This door closes the battery bay in the back of a small folding quadcopter. The owner opens it without tools. Datum: middle of the opening, z = 0 on the door's seat, z outward, y up.

- Recess: 47.3 x 43.3 mm, corners R2.15, 1 mm deep. A ledge 1 mm thick leaves 44.6 x 40.6 mm open.
- The ledge has two gaps 6.6 mm wide in its bottom edge, at x = ±12. Beyond each gap, 0.95 mm of ledge can be gripped from behind.
- A foam pad, 22 x 12 mm, centred at (0, -7.5), needs support at z = -4.15. It always pushes outward, with a 17 g battery behind it.
- Battery leads bow up to the seat plane: keep |x| < 8, y = 10.7 to 15.3 clear. Above that, 10 mm is free behind the middle of the door.
- The outside is flush with the panel.
- 50,000 a year, dry use.

The pad pushes on the door all the time, so a plain 1 mm plate would bow. I mould the door in ABS with the plate at 1 mm to fill the recess, and put the stiffness inside. Three cross ribs at 5 mm pitch carry the pad at 4.15 mm depth. Two long ribs at x = ±10 take that load to the bottom edge and to the latch.

Two tongues, 6 mm wide, pass through the gaps and hook 1.5 mm downward behind the ledge. At the top, a U-shaped spring 7 mm wide and 1 mm thick reaches 7.6 mm into the bay, which gives it length to bend. Its barb overlaps the ledge by 0.55 mm. The free leg comes up flush with the outside, with an open notch beside it for a fingernail.

The catching faces of barb and tongues look outward with no plate above them, so the mould opens straight, without a slide.

The part in build123d (millimetres):

```python
"""Battery door. z = 0 is the door's inner face. Two tongues hook under the ledge; a finger nail presses the latch back."""

from build123d import *

DRAFT = 0.5
WALL = 1.1
THIN = 1.0
FACE = 17
WEB = 0.55  # half the frame's middle web
BATTERY = (42, 25, 8.5)
BATTERY_Y = 18.5
DOOR = (47, 43, 1.0)
DOOR_Y = 26
LEDGE = 1.2
LATCH_W, LATCH_DEEP, LATCH_REACH, LATCH_BARB = 7, 7.6, 4.8, 0.55
TONGUE_X, TONGUE_W, TONGUE_LONG = 12, 6, 1.5
CATCH = -THIN - 0.15  # barb and tongues lie behind the ledge
SQUEEZE = 0.3  # share of the foam pad's thickness that the closed door takes up
PAD = (22, 12, 4)
PAD_RIBS = 5
DOOR_RIB_X, DOOR_RIB_END = 10, 2.2  # two ribs carry the pad's load to the tongues and the latch
PAD_SEAT = FACE - DOOR[2] - WEB - BATTERY[2] - PAD[2] * (1 - SQUEEZE)
CUT = Mode.SUBTRACT


def prism(sketch, z0, z1, mode=Mode.ADD, taper=DRAFT):
    """The sketch at z0, narrowing by the draft on its way to z1."""
    pull = Plane((0, 0, z0), z_dir=(0, 0, z1 - z0))
    with BuildPart(mode=Mode.PRIVATE) as body:
        extrude(Pos(0, 0, z0) * sketch, amount=abs(z1 - z0), dir=pull.z_dir)
        if taper:
            draft(body.faces().sort_by(Axis.Z)[1:-1], pull, taper)
    add(body.part, mode=mode)


def block(x0, x1, y0, y1, z0, z1, mode=Mode.ADD):
    with Locations(((x0 + x1) / 2, (y0 + y1) / 2, (z0 + z1) / 2)):
        Box(abs(x1 - x0), abs(y1 - y0), abs(z1 - z0), mode=mode)


def outline(*corners):
    """A closed outline through corners (x, y) or (x, y, radius)."""
    with BuildSketch(mode=Mode.PRIVATE) as sketch:
        with BuildLine():
            Polyline(*[c[:2] for c in corners], close=True)
        make_face()
        for x, y, r in (c for c in corners if len(c) > 2 and c[2]):
            fillet(sketch.vertices().sort_by_distance((x, y, 0))[0], r)
    return sketch.sketch


def patch(x0, x1, y0, y1, r=0):
    return outline((x0, y0, r), (x1, y0, r), (x1, y1, r), (x0, y1, r))


def along_x(sketch, x0, x1, mode=Mode.ADD):
    """A sketch in y and z, run from x0 to x1."""
    extrude(Plane.YZ.offset(x0) * sketch, amount=x1 - x0, dir=(1, 0, 0), mode=mode)


def latch_path(inset):
    """Corners of the door's U-shaped latch spring in y and z, from its root to its free leg."""
    free = DOOR[1] / 2 - LEDGE - 0.15
    root, bend = free - LATCH_REACH, inset - LATCH_DEEP
    return [(root + inset, 0), (root + inset + 0.3, bend, 1.8 - inset), (free - inset - 0.3, bend, 1.8 - inset), (free - inset, CATCH)]


x, y = DOOR[0] / 2, DOOR[1] / 2
outer, inner, barb = latch_path(0), latch_path(THIN), y - LEDGE + LATCH_BARB
free = outer[-1][0]
with BuildPart() as door:
    prism(patch(-x, x, -y, y, 2), 0, DOOR[2], taper=0)
    block(-LATCH_W / 2 - 0.5, LATCH_W / 2 + 0.5, inner[0][0], y + 1, -1, 2, CUT)
    with BuildPart():
        along_x(outline(*outer[:3], (free - 0.15, CATCH - 2.6), (barb, CATCH - 0.5), (barb, CATCH), outer[3], (free, DOOR[2]), (free - THIN, DOOR[2]),
                        *reversed(inner)), -LATCH_W / 2 - 1, LATCH_W / 2 + 1)
        prism(patch(-LATCH_W / 2, LATCH_W / 2, 0, y + 2), DOOR[2], -LATCH_DEEP - 1, Mode.INTERSECT)
    for at_x in (TONGUE_X, -TONGUE_X):
        along_x(outline((-y, 0), (-y, CATCH), (-y - TONGUE_LONG, CATCH), (-y - TONGUE_LONG, CATCH - WALL, 0.5), (WALL - y, CATCH - WALL, 0.5), (WALL - y, 0)),
                at_x - TONGUE_W / 2, at_x + TONGUE_W / 2)
    pad, root = BATTERY_Y - DOOR_Y, outer[0][0]
    for at_y in (pad + k * PAD_RIBS for k in (-1, 0, 1)):
        prism(patch(-DOOR_RIB_X, DOOR_RIB_X, at_y - THIN / 2, at_y + THIN / 2), 0, -PAD_SEAT)
    block(-DOOR_RIB_X, DOOR_RIB_X, root, root + THIN, 0, -DOOR_RIB_END)
    for at_x in (DOOR_RIB_X, -DOOR_RIB_X):
        with BuildPart():
            along_x(outline((0.5 - y, 0), (0.5 - y, 0.5 - DOOR_RIB_END), (pad - PAD[1] / 2, -PAD_SEAT), (pad + PAD[1] / 2, -PAD_SEAT),
                            (root, -DOOR_RIB_END), (root + THIN, -DOOR_RIB_END), (root + THIN, 0)), at_x - THIN, at_x + THIN)
            prism(patch(at_x - THIN / 2, at_x + THIN / 2, -y, y), 0, -PAD_SEAT - 1, Mode.INTERSECT)

result = door.part
```
